This cover closes the back of a panel-mounted terminal and carries the four 6-32 studs that clamp it, at (±78.7, ±31.6) from the case's centre; a hand leaning on the front presses it back against each clamp with up to 20 N. It lies flush inside a rim 176.4 × 100.2 mm; depths run inward from the rim's rear face. Rib ends along the long sides support it at 2 mm, and posts for 2.5 × 14 screws end at 10.5 mm at (±81.6, ±43.4). A DE-9 socket, 30.8 × 12.5 at (−27.7, −37.1), has its flange at 6.9 mm and needs room for its plug; a power header, 15 × 8.6 at (−58.3, −34.8), stands 2.1 mm out and needs backing against sideways pulls. Display chips lie at 8.8 mm, and a contrast trimmer sits under (−79.7, 8.3). A rating label, 75.8 × 50.6 mm, is stuck to the outside at (−31.3, 3.5). Moulds open straight; 5,000 a year.

With bosses, a well and ribs all facing one way, the cover suits injection moulding in ABS with a 2 mm wall. It is 175.6 × 99.4 mm at its inner face, about 0.4 mm a side inside the rim.

A well of 61.6 × 17.4 mm, 7 mm deep, brings the floor level with the DE-9 flange so that the plug can seat. The header's opening leaves only 0.2 mm a side, so the cover backs it; a sloped lead-in guides it during assembly.

Each stud is heat-set in a 4.8 mm hole in a 9.6 mm boss, which leaves 2.4 mm of wall round it. Columns reach down to the screw posts, so the screws clamp plastic on plastic, with their heads sunk in counterbores. Five cross ribs and a spine, 6 mm high, stiffen the plate and end 0.8 mm short of the chips' depth. A 4 mm hole reaches the trimmer.

The part in CadQuery (millimetres):

```python
"""Rear cover.

Seen from the rear, x runs right and y up from the case's centre.
z runs outward, toward the rear; the rim's rear face is at REAR_Z, so a depth is REAR_Z - z.
"""

import math

import cadquery as cq

CASE_L, CASE_W, CASE_H, CASE_R = 180.4, 104.2, 26.9, 8
WALL = 2
RIB, ROOT_R, DRAFT, BORE_DRAFT = 1.2, 0.5, 1, 0.5
FRONT_Z = 0.8
REAR_Z = FRONT_Z + CASE_H
COVER_Z = REAR_Z - WALL
CASE_SCREW_X, CASE_SCREW_Y, CASE_SCREW_Z, COUNTERBORE = 81.6, 43.4, REAR_Z - 3.6, 6.4
CASE_SCREWS = [(i * CASE_SCREW_X, j * CASE_SCREW_Y) for i in (-1, 1) for j in (-1, 1)]
CASE_POST_D = 5.4
CASE_CLEARANCE = 3.1
CASE_POST_Z = 17.2
SEAT_PITCH = 45
COVER_INSET = WALL + 0.4
WELL_AT, WELL_L, WELL_W, WELL_Z = (-39.4, -37.5), 61.6, 17.4, REAR_Z - 7
LABEL_AT = (-31.3, 3.5)
LABEL_L = 75.8
LABEL_W = 50.6
LABEL_R = 0.6
LABEL_Z = REAR_Z - 0.3
TRIMMER_AT, TRIMMER_HOLE, VENT_AT, VENT_HOLE = (-79.7, 8.3), 4, (41.9, 17.6), 3
COVER_RIB_H, COVER_RIB_L, COVER_SPINE_L = 6, 94, 140
SERIAL_AT = (-27.7, -37.1)
FLANGE_L = 30.8
FLANGE_W = 12.5
POWER_AT = (-58.3, -34.4)
POWER_L = 15
POWER_W = 7.8
POWER_RIDGE = 0.8
POWER_PLAY = 0.2  # the cover backs the header against a pull on its cable
STUD_X = 78.7
STUD_Y = 31.6
STUDS = [(i * STUD_X, j * STUD_Y) for i in (-1, 1) for j in (-1, 1)]
INSERT_D = 4.8
INSERT_BOSS = 9.6
INSERT_BOSS_Z = REAR_Z - 8.2


def roots(solid, z):
    """The edges at which posts and bosses stand on the face at that height."""
    face = solid.faces("|Z").filter(lambda f: abs(f.Center().z - z) < 0.01).val()
    return solid.newObject([edge for wire in face.innerWires() for edge in wire.Edges()])


def block(length, width, radius, z0, z1, angle=DRAFT, grow=0, at=(0, 0)):
    """A rounded block that has its sizes, plus grow a side, at z0 and narrows toward z1."""
    outline = cq.Sketch().rect(length + 2 * grow, width + 2 * grow).vertices().fillet(radius + grow)
    plane = cq.Plane((at[0], at[1], z0), (1, 0, 0), (0, 0, z1 - z0))
    return cq.Workplane(plane).placeSketch(outline).extrude(abs(z1 - z0), taper=angle)


def peg(d, z0, z1, angle=BORE_DRAFT, at=(0, 0)):
    """A round post or bore that is d across at z0 and narrows toward z1."""
    end_r = d / 2 - abs(z1 - z0) * math.tan(math.radians(angle))
    return (
        cq.Workplane("XZ", origin=(at[0], at[1], 0))
        .polyline([(0, z0), (d / 2, z0), (end_r, z1), (0, z1)])
        .close()
        .revolve(360, (0, 0), (0, 1))
    )


def power_opening(z0, z1, angle, play):
    at = (POWER_AT[0], POWER_AT[1] - POWER_RIDGE / 2)
    return block(POWER_L, POWER_W + POWER_RIDGE, 0.2, z0, z1, angle, play, at)


def cover_hollows():
    """What is sunk into the cover from outside: connector well, label recess, counterbores and holes."""
    hollows = (
        block(WELL_L, WELL_W, 2, REAR_Z, WELL_Z, 2, at=WELL_AT)
        .faces("<Z")
        .edges()
        .fillet(0.6)
        .union(block(FLANGE_L + 1.6, FLANGE_W + 1, 1.5, WELL_Z, WELL_Z - WALL, at=SERIAL_AT))
        .union(power_opening(WELL_Z, WELL_Z - WALL, DRAFT, POWER_PLAY))
        .union(block(LABEL_L + 1.6, LABEL_W + 1.6, LABEL_R, REAR_Z, LABEL_Z, at=LABEL_AT))
    )
    for at in CASE_SCREWS:
        hollows = hollows.union(peg(COUNTERBORE, REAR_Z, CASE_SCREW_Z, DRAFT, at))
        hollows = hollows.union(peg(CASE_CLEARANCE, CASE_SCREW_Z, CASE_POST_Z, at=at))
    for at in STUDS:
        hollows = hollows.union(peg(INSERT_D, REAR_Z, INSERT_BOSS_Z, at=at))
    for at, d in ((TRIMMER_AT, TRIMMER_HOLE), (VENT_AT, VENT_HOLE)):
        hollows = hollows.union(peg(d, REAR_Z, COVER_Z, at=at))
    return hollows


cover = (
    block(CASE_L, CASE_W, CASE_R, COVER_Z, REAR_Z, 2, grow=-COVER_INSET)
    .union(block(WELL_L, WELL_W, 2, REAR_Z, WELL_Z - WALL, 2, grow=1.5, at=WELL_AT))
    .faces("<Z")
    .edges()
    .fillet(1.2)
)
for at in CASE_SCREWS:
    cover = cover.union(peg(COUNTERBORE + 2 * RIB, COVER_Z, CASE_SCREW_Z - WALL, DRAFT, at))
    cover = cover.union(peg(CASE_POST_D + 0.2, CASE_SCREW_Z - WALL, CASE_POST_Z, at=at))
for at in STUDS:
    cover = cover.union(peg(INSERT_BOSS, COVER_Z, INSERT_BOSS_Z, DRAFT, at))
cover = roots(cover, COVER_Z).fillet(ROOT_R)
for i in range(-2, 3):
    at = (i * SEAT_PITCH / 2, 0)
    cover = cover.union(block(RIB, COVER_RIB_L, 0.4, COVER_Z, COVER_Z - COVER_RIB_H, BORE_DRAFT, at=at))
cover = (
    cover.union(block(COVER_SPINE_L, RIB, 0.4, COVER_Z, COVER_Z - COVER_RIB_H, BORE_DRAFT))
    .cut(cover_hollows())
    .cut(power_opening(WELL_Z - WALL, WELL_Z - WALL / 2, 30, POWER_PLAY + 0.45))  # lead-in
)

result = cover
```
